Design the side wall of a cargo drone's body, 60 a year. Measure from the belly's underside and the wall's middle.

Three battery packs slide through it, centred at 0 and ±310. Each is 282 wide and 196 high, with its underside at 74. Its front plate, 298 x 256 from height 54 up, must stop on the wall. A sprung leaf on the pack's top has a 20 wide tab that must come out through the wall, up to 20 above the pack, while its 50 wide shoulders are caught.

Above each pack, at height 380, sits a removable cover of 298 x 110 with M4 screws at ±140 and ±46 from its middle. Two M5 retainer studs per pack stand at ±100, height 38, screwed into a tapped bar behind the wall. An arm 120 wide leaves at the middle, underside at 535, and must not touch. Frame and skins meet it with 4 mm rivets: at ±481 at heights 60, 205, 350, 495, 570 and 670, at ±171 at heights 470 and 510, and at height 14 at ±110 and ±330. The top edge lies at 702. Outdoor use.

All the neighbours lie in one plane, so a flat sheet does the job: 2 mm 5052, cut by laser and painted, 994 x 702.

The pack openings are 286 x 206. That leaves 2 mm at each side of a pack and 5 above and below, and the front plate still laps the edge by 6 at each side. Only 24 mm of sheet remains between two pack openings, the narrowest post in the wall. Over each opening a slot 26 wide rises to 21 above the pack. The leaf's tab passes it, and the 50 wide shoulders strike the sheet on both sides.

The service openings are 262 x 86, so their covers lap them all round. Their screws go into clinch nuts in 5.4 holes, because nobody can hold a nut behind a closed wall. The notch for the arm leaves 3 mm at its sides and underneath, and is open at the top.

The part in FreeCAD (millimetres):

```python
"""Side panel."""

import FreeCAD as App
import Part
from FreeCAD import Vector

ARM_Z = 1520
ARM_W = 120
ARM_H = 150
ARM_R = 8
BELLY_Z = 910
WALL_TOP = 1612
SIDE_T = 2
SIDE_HALF = 497
ARM_GAP = 3
BAY = 310
RIVET_LINE = 16
INNER_X, OUTER_X = BAY / 2, 1.5 * BAY
SEAM_RIVETS_Z, LAP_RIVETS_Z, TAB_RIVETS_Z, BELLY_RIVET_Z = (970, 1115, 1260, 1405), (1480, 1580), (1380, 1420), 924
BELLY_RIVETS = (-330, -110, 110, 330)
PACK_Z = 984
PACK_H = 196
RUNNER = 141
HATCH = (298, 110)
HATCH_Z = 1290
RETAINER_X, RETAINER_Z = 100, 948
BAY_PLAY = 5
CATCH_TAB = (20, 30)
CLEAR = {3: 3.4, 4: 4.5, 5: 5.5, 6: 6.6, 8: 9, 10: 11, 12: 13}
CLINCH = {3: (4.2, 6.3, 1.5), 4: (5.4, 7.9, 2)}  # hole, body and its height
RIVET_PLAY = 0.1
BOTH = (1, -1)


def corners(x, y):
    return [(sx * x, sy * y) for sx in BOTH for sy in BOTH]


def rounded_plate(x, y, width, height, radius):
    """A plate as thick as the panel, centred on (x, y), with rounded corners."""
    plate = Part.makeBox(width, height, SIDE_T, Vector(x - width / 2, y - height / 2, 0))
    upright = [e for e in plate.Edges if e.BoundBox.ZLength > SIDE_T / 2]
    return plate.makeFillet(radius, upright)


def make_holes(d, points):
    return [Part.makeCylinder(d / 2, SIDE_T, Vector(x, y, 0)) for x, y in points]


BAYS_X = (-BAY, 0, BAY)
HATCH_SCREWS = corners(HATCH[0] / 2 - 9, HATCH[1] / 2 - 9)
RETAINERS = [(x + s * RETAINER_X, RETAINER_Z) for x in BAYS_X for s in BOTH]
HATCH_NUTS = [(x + a, HATCH_Z + b) for x in BAYS_X for a, b in HATCH_SCREWS]
SEAM_RIVETS, LAP_RIVETS = ([(s * (OUTER_X + RIVET_LINE), z) for s in BOTH for z in row] for row in (SEAM_RIVETS_Z, LAP_RIVETS_Z))
TAB_RIVETS, SILL_RIVETS = [(s * (INNER_X + RIVET_LINE), z) for s in BOTH for z in TAB_RIVETS_Z], [(x, BELLY_RIVET_Z) for x in BELLY_RIVETS]


def make_side_panel():
    """Three battery bays, each with a service opening above it. y is up and counts from the ground: the belly's underside is at y = 910. z points outward."""
    panel = rounded_plate(0, (BELLY_Z + WALL_TOP) / 2, 2 * SIDE_HALF, WALL_TOP - BELLY_Z, 3)
    cuts = [rounded_plate(0, ARM_Z + ARM_H / 2, ARM_W + 2 * ARM_GAP, 2 * (ARM_H + ARM_GAP), ARM_R + ARM_GAP)]
    for x in BAYS_X:
        cuts.append(rounded_plate(x, PACK_Z + PACK_H / 2, 2 * RUNNER + 4, PACK_H + 2 * BAY_PLAY, 3))
        cuts.append(rounded_plate(x, PACK_Z + PACK_H, CATCH_TAB[0] + 6, 42, 3))  # the catch's tab passes, its shoulders do not
        cuts.append(rounded_plate(x, HATCH_Z, HATCH[0] - 36, HATCH[1] - 24, 12))
    cuts += make_holes(4 + RIVET_PLAY, SEAM_RIVETS + LAP_RIVETS + TAB_RIVETS + SILL_RIVETS)
    cuts += make_holes(CLINCH[4][0], HATCH_NUTS)
    cuts += make_holes(CLEAR[5], RETAINERS)
    return panel.cut(cuts)


result = make_side_panel()
Part.show(result)
```
